Owners type their code on sixteen keys under the lid of a robotic mower. This part is what they touch, and it keeps the hose out.

- Datum: the top of the circuit board. The console's underside is 9.5 mm above it, and the console is 3 mm thick.
- Key holes: 11.4 x 9.4 mm, four by four, 14 mm apart across and 13 mm along.
- A fence under the console, 62.8 x 57.8 mm inside and centred on the keys, surrounds the part.
- One switch under each key, 2 mm high.
- Screws round the fence pull the board against the console's bosses.
- A finger must feel each key and press it without moving its neighbours.
- IPX5, frost and summer sun.
- 40,000 a year, one in each mower.

Sixteen keys and a seal can be one piece if it is rubber. Silicone stays soft in frost and withstands sun, and a press mould that parts at the underside makes it in one step.

The seal is a rim all round, 3.2 mm thick and 10.7 mm high. The gap is 9.5 mm, so closing the board squeezes it by 1.2 mm, or 11%. The fence outside and the web inside hold its upper end, so it doesn't fold.

Inside the rim lies a web, 0.9 mm thick and 1.2 mm under the console, that lets each key move. The keys are 11 x 9 mm, with 0.2 mm of room on each side, and stand 2 mm above the console. A 4 mm plunger under each ends 0.2 mm above its switch once the rim is squeezed.

Nine posts of 2.4 mm stand on the board between the keys. They hold the web up, and a pressed key doesn't pull its neighbours down.

The keymat is moulded to come right when it is squeezed. The web joins the rim 8.9 mm above the board, so the squeeze takes its edge down by 1.2 x 8.9 / 10.7 = 1.0 mm. The outer twelve keys lie 1.3 mm from the rim and are drawn down with it. If the plungers ended 0.2 mm above their switches before the squeeze, these keys would go up to 0.8 mm further than that room, and be pressed at rest. So posts and plungers are moulded 1.0 mm shorter at their lower ends, and the keys 1.0 mm taller. Then the whole web sinks evenly to 1.2 mm under the console, the posts land on the board, the plungers end 0.2 mm above their switches and the keys still stand 2 mm above the console.

CAD program (CadQuery, mm):

```python
"""Keymat. z = 0 lies on the board. Its rim is squeezed against the console, its web sinks with it until the posts stand on the board, and a plunger under each key reaches its switch."""

import cadquery as cq

WALL = 3
CONSOLE_Z = 192
BOARD_T = 1.6
PANEL_AT = (0, 0, 177.9)
KEY_PITCH, KEY_SIZE, SWITCH_HEIGHT = (14, 13), (11, 9), 2
KEYMAT, KEYMAT_AT = (62, 57), (0, -3)
KEYS, MAT_RIM, MAT_SQUEEZE, MAT_WEB = [(KEY_PITCH[0] * (i - 1.5), 16.5 - KEY_PITCH[1] * j) for j in range(4) for i in range(4)], 3.2, 1.2, 0.9
MAT_SINK = 1  # the squeezed rim takes web, keys, plungers and posts down by this
DRAFT = 1


def block(z0, z1, inset, radius):
    """A block on the outline of the keymat, inset all round, from z0 to z1."""
    return (
        cq.Workplane("XY", origin=(*KEYMAT_AT, z0))
        .rect(KEYMAT[0] - 2 * inset, KEYMAT[1] - 2 * inset)
        .extrude(z1 - z0)
        .edges("|Z")
        .fillet(radius)
    )


def pins(spots, tip, root, d):
    """Bosses: d across at the tip, and wider toward the root."""
    return cq.Workplane("XY", origin=(0, 0, tip)).pushPoints(spots).circle(d / 2).extrude(root - tip, taper=-DRAFT)


ceiling = CONSOLE_Z - WALL - PANEL_AT[2] - BOARD_T
web = ceiling - 0.2
key_top = ceiling + WALL + 2 + MAT_SINK

key = (
    cq.Workplane("XY", origin=(0, 0, web - 0.5))
    .placeSketch(cq.Sketch().rect(*KEY_SIZE).vertices().fillet(2))
    .extrude(key_top - (web - 0.5), taper=DRAFT)
)
keys = cq.Workplane("XY").pushPoints(KEYS).eachpoint(lambda loc: key.val().moved(loc))
posts = [(x + KEY_PITCH[0] / 2, y - KEY_PITCH[1] / 2) for x, y in KEYS if x < KEYS[-1][0] and y > KEYS[-1][1]]

result = (
    block(0, ceiling + MAT_SQUEEZE, 0, 2)
    .cut(block(-1, web - MAT_WEB, MAT_RIM, 0.5))
    .cut(block(web, web + 5, MAT_RIM, 0.5))
    .union(keys)
    .union(pins(KEYS, SWITCH_HEIGHT + 0.2 + MAT_SINK, web - 0.5, 4))
    .union(pins(posts, MAT_SINK, web - 0.5, 2.4))
)
```
